Design the sliding catch that holds a narrow socket on a 35 mm hat rail. Datum: the catch-side corner of the rail recess, at its floor. x runs away from the rail, y towards the mounting panel.

- The rail's lip is 1 mm thick, on y 0 to 1. Its edge lies between x -0.7 and -0.1. The foot plane is y 3.5.
- The housing gives a room 4.6 mm wide between flat walls. It is free over x -8.8 to 5, y -21.8 to -0.7, and over x 0 to 18, y -6.4 to the foot plane. Beyond x 18 there is open space from y -7.6.
- A guide post, 9 x 4.2 mm, is centred on x 11.8, y -1.0.
- Ribs 0.6 mm high on both walls, x 0.1 to 5.9 and y 0.1 to 1.1, can take the rail's push.
- A fixed block, x -3.2 to -1.6 and y -2.6 to -0.4, can anchor a return force.
- A screwdriver reaches in from outside, beyond x 18.

It must snap over the lip by hand, return unaided, take up the rail's play, and release with 30 N or less. Air is -40 to +70 °C.

A separate steel spring would be one more piece to feed, so the return spring is moulded on, in PA6-GF30 V0.

It is a hairpin with legs 17.2 mm long, 4.4 mm wide, tapering from 1.8 to 1.2 mm. Its rate is about 3 x 5500 x 1.24 / (2 x 17.2³) = 2 N/mm. The free leg hooks behind the fixed block with 0.7 mm of preload, so full travel takes about 7 N.

A frame runs round the guide post, and its 11.6 mm opening gives 2.6 mm of stroke. The nose reaches 2.3 mm in from the recess's end, so it clears the rail when drawn back. Its sloping underside lets the lip push it aside.

Behind the nose a 45° slope meets the lip before the latch is home and wedges the rail tight. The neck there is narrower, to pass between the ribs. The outer end holds a pocket for the screwdriver.

The model, in CadQuery:

```python
"""Rail latch.

The brief's datum lies at x 15.7, y 51.4 here (RAIL_END, RAIL_Y), with x and y running the same way.
z runs across the room, whose walls are at 0.8 and 5.4.
"""

import math

import cadquery as cq

WIDTH = 6.2
SKIN = 0.8
DRAFT = 0.6
PLAY = 0.1
LOW = SKIN + PLAY
FOOT_Y = 54.9
RAIL_X = -19.7
RAIL_W = 35.4
RAIL_Y = 51.4
LIP_SLOT = 1.2
RAIL_END = RAIL_X + RAIL_W
LIP_Y = RAIL_Y + LIP_SLOT
HEEL_X = 33.7
SPUR_Y = 43.8
LEDGE_H = 0.6
LEDGE_W = 1
REACH, TRAVEL, WEB_Z, LATCH_Y, LATCH_END = 2.3, 2.6, 2.8, FOOT_Y - PLAY, 38.6
GUIDE, GUIDE_L, GUIDE_W = (27.5, 50.4), 9, 4.2
FRAME_Y = 2 * GUIDE[1] - LATCH_Y
BOW_X, BOW_Y, BOW_R, BOW_T, BOW_END, BOW_ANGLE = 14.6, 33.2, 1.4, 1.8, 50.4, 88  # hairpin spring
NECK_T, WEDGE = 1.2, 1.5
HIGH = WIDTH - LOW
LEVELS = (LOW, WEB_Z, HIGH)


def inset(z):
    """How far the draft has moved a wall at this height; it starts at the web."""
    return abs(z - WEB_Z) * math.tan(math.radians(DRAFT))


def drafted(points, levels):
    """The outline raised through the levels, narrowing by the draft (widening if it runs clockwise)."""
    corners = [cq.Vector(x, y, 0) for x, y in points]
    rings = []
    for z in levels:
        ring = []
        for i, corner in enumerate(corners):
            u = (corner - corners[i - 1]).normalized()
            v = (corners[(i + 1) % len(corners)] - corner).normalized()
            miter = cq.Vector(0, 0, 1).cross(u + v) * (inset(z) / (1 + u.dot(v)))
            ring.append(corner + miter + cq.Vector(0, 0, z))
        rings.append(ring)
    outlines = [rings[0], rings[-1]]
    for lower, upper in zip(rings, rings[1:]):
        outlines += [[lower[i - 1], lower[i], upper[i], upper[i - 1]] for i in range(len(corners))]
    faces = [cq.Face.makeFromWires(cq.Wire.makePolygon(o, close=True)) for o in outlines]
    return cq.Workplane(obj=cq.Solid.makeSolid(cq.Shell.makeShell(faces)))


nose, root, back = RAIL_END - REACH, BOW_X + BOW_R, GUIDE[0] + GUIDE_L / 2
front = back - GUIDE_L - TRAVEL

plan = drafted([(nose, LIP_Y), (front - 1.5, LIP_Y), (front - 1.5, FRAME_Y), (back + 1.5, FRAME_Y),
                (back + 1.5, 53), (36.6, 53), (37.8, 50.7), (LATCH_END, 50.7),
                (LATCH_END, LATCH_Y), (RAIL_END, LATCH_Y), (nose, LIP_Y + 0.25)], LEVELS)
# the frame's ends stop on the guide
window_low, window_high = GUIDE[1] - GUIDE_W / 2 - PLAY, GUIDE[1] + GUIDE_W / 2 + PLAY
plan = plan.cut(drafted([(front, window_low), (front, window_high), (back, window_high), (back, window_low)], LEVELS))

# hairpin: the bend runs on past the half circle to where the leaning legs cross it
lean = math.radians(90 - BOW_ANGLE)
cross = 2 * lean
bend_plane = cq.Plane(origin=(BOW_X, BOW_Y, 0), xDir=(math.cos(cross), math.sin(cross), 0),
                      normal=(math.sin(cross), -math.cos(cross), 0))
rim = [(BOW_R + BOW_T - inset(z), z) for z in LEVELS]
section = cq.Workplane(bend_plane).polyline([(1, LOW), *rim, (1, HIGH)]).close()
leg_l = BOW_END - BOW_Y
leg = cq.Workplane(obj=cq.Solid.extrudeLinear(section.val(), [], cq.Vector(-leg_l * math.tan(lean), leg_l, 0)))
bend = section.revolve(180 + 2 * math.degrees(cross), (0, 0, 0), (0, -1, 0))
ends = (
    cq.Workplane("YZ", origin=(BOW_X, 0, 0))
    .polyline([(BOW_Y - 5, LOW), *[(BOW_END - inset(z), z) for z in LEVELS], (BOW_Y - 5, HIGH)])
    .close()
    .extrude(5, both=True)
)
bore = [(BOW_R + inset(z), z) for z in LEVELS]
gap = (
    cq.Workplane("XZ", origin=(BOW_X, BOW_Y, 0))
    .polyline([(0, LOW), *bore, (0, HIGH)])
    .close()
    .revolve(180, (0, 0, 0), (0, -1, 0))
)
channel = (
    cq.Workplane("XZ", origin=(BOW_X, BOW_Y, 0))
    .polyline([*bore, *[(-x, z) for x, z in reversed(bore)]])
    .close()
    .extrude(-(leg_l + 1))
)
hairpin = (
    bend.union(leg)
    .union(leg.mirror("YZ", (BOW_X, 0, 0)))
    .intersect(ends)
    .cut(gap.union(channel))
)

# its slope wedges the rail's lip against the recess's floor, and the rail against the recess's far end
neck = drafted([(root - WEDGE, LIP_Y + PLAY), (root, LIP_Y + PLAY - WEDGE), (root, BOW_END - 1),
                (root + NECK_T, BOW_END - 1), (root + NECK_T, LIP_Y + PLAY)],
               (LOW + LEDGE_H, WEB_Z, HIGH - LEDGE_H))

# the frame passes between the ledges
ledge_y = LEDGE_W + 4 * PLAY
ledges = (
    cq.Workplane("XY")
    .pushPoints([(front + PLAY - 1.8, LIP_Y + PLAY - ledge_y, z) for z in (LOW, HIGH)])
    .box(1.8, ledge_y, 2 * LEDGE_H, centered=(False, False, True))
)

# floor of the screwdriver pocket
web = drafted([(back + 1, FRAME_Y), (HEEL_X + 0.3, FRAME_Y), (HEEL_X + 0.3, SPUR_Y + 0.4),
               (LATCH_END, SPUR_Y + 0.4), (LATCH_END, 54), (back + 1, 54)], (WEB_Z - 1.2, WEB_Z))

result = plan.union(hairpin).union(neck).cut(ledges).union(web)
```
